As a toy robot walks, a pushrod swings its right arm by about 14° each way, yet a child must be able to set the arm by hand, in steps no coarser than 35°, with the joint slipping between 0.05 and 0.12 N m. The part that links rod and arm turns loosely on the arm's 6.8 mm spindle. Inward from the arm's flange, which is 17 mm across, it has the first 2.4 mm to itself; the 2.6 mm thick rod runs from 2.6 to 5.2 mm, with a 3.2 mm eye 9.5 mm behind the spindle's axis, and a rib of the chest that begins at 5.65 mm keeps it from sliding further inward; and a dog 12.4 mm across, keyed to the spindle, begins at 3.1 mm, can back off 0.7 mm, is pressed outward with 13 N and will get a face to match yours. It runs greased, and we need 100,000 a year.

Posing and slipping call for a toothed clutch, so this crank is one half of it, with the pin for the rod on the same face. Acetal slides well on spindle, rod and dog, and moulds as one piece.

Twelve teeth give steps of 30°. They are 0.62 mm high, so the dog clears them within its 0.7 mm. At their mean radius of 4.85 mm the flanks lean 28°. With a friction angle of 9° they slip at 13 × 4.85 × tan 37° = 48 N mm, and friction against the arm's flange adds about 12, so at least 0.06 N m, with the friction in the dog's keys on top.

The plate is 2.3 mm thick and 20 mm across, with an ear out to 12 mm that backs the pin. The pin is 3.05 mm thick and 3 mm long, enough to pass through the eye and end 0.25 mm short of the chest's rib, which keeps the rod on it. At 0.12 N m it carries 13 N, which bends it with only about 7 MPa. The bore has 0.12 mm of play on the spindle.

The part in CadQuery (millimetres):

```python
"""Right shoulder crank. In the result x runs inward along the spindle's axis, with the arm's flange at x = 11.1, and +y is to the rear; until the last step the part is drawn mirrored, with inward toward -x."""

import math
import cadquery as cq

ROD_T = 2.6
CRANK_PEG = 3
JOURNAL_X = (-6.5, -8.7, -11.1)
SPINDLE = 6.8
CRANK_T = 2.4
CRANK_R = 9.5
CLUTCH = 12.4
CLUTCH_TEETH = 12
TOOTH_H = 0.7
CRANK_X = JOURNAL_X[2] - CRANK_T


def face_teeth(root, way):
    """The clutch's teeth, on the face at root."""
    step = 360 / CLUTCH_TEETH
    sections = []
    for r in (SPINDLE / 2 + 0.4, CLUTCH / 2 - 0.3):
        half = r * math.tan(math.radians(step * 0.45))
        corners = [(root, r, -half), (root + way * (TOOTH_H - 0.08), r, 0), (root, r, half)]
        sections.append(cq.Wire.makePolygon([cq.Vector(*c) for c in corners], close=True))
    tooth = cq.Workplane(obj=cq.Solid.makeLoft(sections, True))
    return [tooth.rotate((0, 0, 0), (1, 0, 0), k * step) for k in range(CLUTCH_TEETH)]


def crank():
    plane = cq.Workplane("YZ", origin=(CRANK_X, 0, 0))
    part = plane.circle(10).circle(SPINDLE / 2 + 0.06).extrude(CRANK_T - 0.1)
    part = part.union(plane.pushPoints([(CRANK_R, 0)]).circle(5 / 2).extrude(CRANK_T - 0.1))
    for tooth in face_teeth(CRANK_X, -1):
        part = part.union(tooth)
    peg = plane.pushPoints([(CRANK_R, 0)]).circle((CRANK_PEG + 0.05) / 2).extrude(-(ROD_T + 0.4))
    return part.union(peg)


piece = crank()

result = piece.mirror("YZ")
```
